Round the foot of a floor-cleaning pool head goes a sweeping disc, 400 mm across, that spreads the suction over the floor and rolls the head along any wall it meets. It turns freely in a groove in the foot: 138.4 mm across at its bottom, open from 8.6 to 14.0 mm above the floor, with a 150 mm flange below and a 143.6 mm rim above. The owner must be able to take it off by hand. It slides on a thin vinyl liner that suction must not seal it to, passes over small steps and folds, and stays in chlorinated water and sun. Yearly need: 40,000.

The disc has to get over a 150 mm flange and then stay in a 138.4 mm groove. With a 139.2 mm bore it stretches 7.8% on the way, which suits TPU of 80 Shore A. The TPU must be of polyether type, as polyester types break down in water, and UV-stabilised for the sun. The hub is 4.6 mm thick, so it has 0.8 mm of height to spare and turns freely.

From the hub the disc falls 9 mm to the floor and thins to 2.9 mm, so its edge follows the liner. The rim is cut into 24 tongues that bend one by one. Each carries a fin 12.8 mm high that reaches the 400 mm circle and catches on walls to turn the disc.

To stop it sealing to the liner, there are 24 holes of 8 mm near the hub, 24 of 9.5 mm near the rim and six triangular vents. Shallow grooves underneath lead water in between the panels, and raised pleats above them keep the thickness.

It is injection moulded flat between two plates, so the holes widen upward and the fins taper.

CAD program (CadQuery, mm):

```python
"""Disc."""

import math
import cadquery as cq

PANELS = 24
DISC_HUB_T = 4.6
DISC_RIM_T = 2.9
DISC_BORE_R, DISC_LAND_R, DISC_FLAT_R, DISC_RISE = 69.6, 76, 164, 9
VALLEY_R, TONGUE_R, TONGUE_TIP_W = 177, 188, 5
FIN_ROOT_R, FIN_TIP_R, FIN_TIP_Z, FIN_NOSE_R, FIN_T = 176.5, 200, 11, 1.8, 3.4
OUTER_HOLE_R, OUTER_HOLE_D, INNER_HOLE_R, INNER_HOLE_D = 170, 9.5, 86, 8
VENTS, VENT_APEX_R, VENT_BASE_R, VENT_W = 6, 99, 118, 11
PLEAT_START_R, SHORT_PLEAT_START_R, PLEAT_W, PLEAT_H = 79, 124, 3, 1.2
PLEAT_GROOVE_R, PLEAT_GROOVE_W, PLEAT_GROOVE_H = 127, 2.4, 1  # water runs in under each pleat


def polar(radius, degrees, centre=(0, 0)):
    return centre[0] + radius * math.cos(math.radians(degrees)), centre[1] + radius * math.sin(math.radians(degrees))


def trapezoid(width, height, angle):
    """Corners of a trapezoid standing on the origin."""
    top = width / 2 - height / math.tan(math.radians(angle))
    return [(-width / 2, 0), (width / 2, 0), (top, height), (-top, height)]


def around(part, angles):
    """Copies of a part, turned about z."""
    return cq.Workplane("XY").newObject([part.val().moved(cq.Location((0, 0, 0), (0, 0, 1), a)) for a in angles])


def disc_underside(radius):
    return DISC_RISE * min(max((DISC_FLAT_R - radius) / (DISC_FLAT_R - DISC_LAND_R), 0), 1)


def disc_top(radius):
    return DISC_RIM_T + disc_underside(radius) * (1 + (DISC_HUB_T - DISC_RIM_T) / DISC_RISE)


def radial_bead(surface, start, width, height):
    """A bead along x that follows one face of the disc, out past the rim."""
    path = cq.Workplane("XZ").polyline([(r, surface(r)) for r in (start, DISC_FLAT_R, VALLEY_R + 2)])
    above_hub = cq.Workplane("XY", origin=(0, 0, DISC_RISE + DISC_HUB_T - 0.05)).box(
        2 * FIN_TIP_R, 20, 20, centered=(True, True, False)
    )
    return (
        cq.Workplane("YZ", origin=(start, 0, surface(start) - 0.3))
        .polyline(trapezoid(width + 0.5, height + 0.3, 50))
        .close()
        .sweep(path, transition="right")
        .cut(above_hub)  # it runs out into the hub
    )


def make_disc():
    pitch = 360 / PANELS
    pleat, short_pleat = (radial_bead(disc_top, r, PLEAT_W, PLEAT_H) for r in (PLEAT_START_R, SHORT_PLEAT_START_R))
    groove = radial_bead(disc_underside, PLEAT_GROOVE_R, PLEAT_GROOVE_W, PLEAT_GROOVE_H)

    top, tip, under = (polar(FIN_NOSE_R, a, (FIN_TIP_R - FIN_NOSE_R, FIN_TIP_Z)) for a in (115, 30, -49))
    fin = (
        cq.Workplane("XZ")
        .moveTo(*top)
        .lineTo(FIN_ROOT_R, DISC_RIM_T - 0.4)
        .lineTo(FIN_ROOT_R, 0)
        .lineTo(TONGUE_R, 0)
        .lineTo(*under)
        .threePointArc(tip, top)
        .close()
        .extrude(FIN_T, both=True)
        .intersect(
            cq.Workplane("YZ").polyline(trapezoid(FIN_T, FIN_TIP_Z + 3, 88)).close().extrude(FIN_TIP_R + 1)
        )
    )

    radii = (DISC_BORE_R, DISC_LAND_R, DISC_FLAT_R, TONGUE_R + 2)
    disc = (
        cq.Workplane("XZ")
        .polyline([(r, disc_underside(r)) for r in radii] + [(r, disc_top(r)) for r in reversed(radii)])
        .close()
        .revolve(360, (0, 0, 0), (0, 1, 0))
    )

    # Pleats between the panels; every fourth gives way to a vent
    every = PANELS // VENTS
    disc = disc.union(around(pleat, [pitch * (k - 0.5) for k in range(PANELS) if k % every]))
    disc = disc.union(around(short_pleat, [pitch * (k - 0.5) for k in range(0, PANELS, every)]))
    disc = disc.cut(around(groove, [pitch * (k + 0.5) for k in range(PANELS)]))

    # Toothed rim, with a fin on each tongue
    land = math.degrees(TONGUE_TIP_W / 2 / TONGUE_R)
    teeth = (
        cq.Workplane("XY")
        .polyline([
            polar(r, pitch * k + a)
            for k in range(PANELS)
            for r, a in ((VALLEY_R, -pitch / 2), (TONGUE_R + 0.2, -land), (TONGUE_R + 0.2, land))
        ])
        .close()
        .extrude(DISC_RISE + 2 * DISC_HUB_T, taper=2)
    )
    disc = disc.intersect(teeth).union(around(fin, [pitch * k for k in range(PANELS)]))

    # Relief holes and vents, wider at the top
    for radius, size in ((OUTER_HOLE_R, OUTER_HOLE_D), (INNER_HOLE_R, INNER_HOLE_D)):
        hole = cq.Workplane(
            obj=cq.Solid.makeCone(
                size / 2 - 0.1,
                size / 2 + 0.1,
                2 * DISC_HUB_T,
                pnt=cq.Vector(radius, 0, disc_top(radius) - 1.5 - DISC_HUB_T),
            )
        )
        disc = disc.cut(around(hole, [pitch * k for k in range(PANELS)]))
    vent = (
        cq.Workplane("XY", origin=(0, 0, disc_top(VENT_APEX_R) + 0.5))
        .polyline([(VENT_APEX_R, -0.6), (VENT_BASE_R, -VENT_W / 2), (VENT_BASE_R, VENT_W / 2), (VENT_APEX_R, 0.6)])
        .close()
        .extrude(-2 * DISC_HUB_T, taper=1.5)
    )
    return disc.cut(around(vent, [360 / VENTS * k - pitch / 2 for k in range(VENTS)]))


result = make_disc()
```
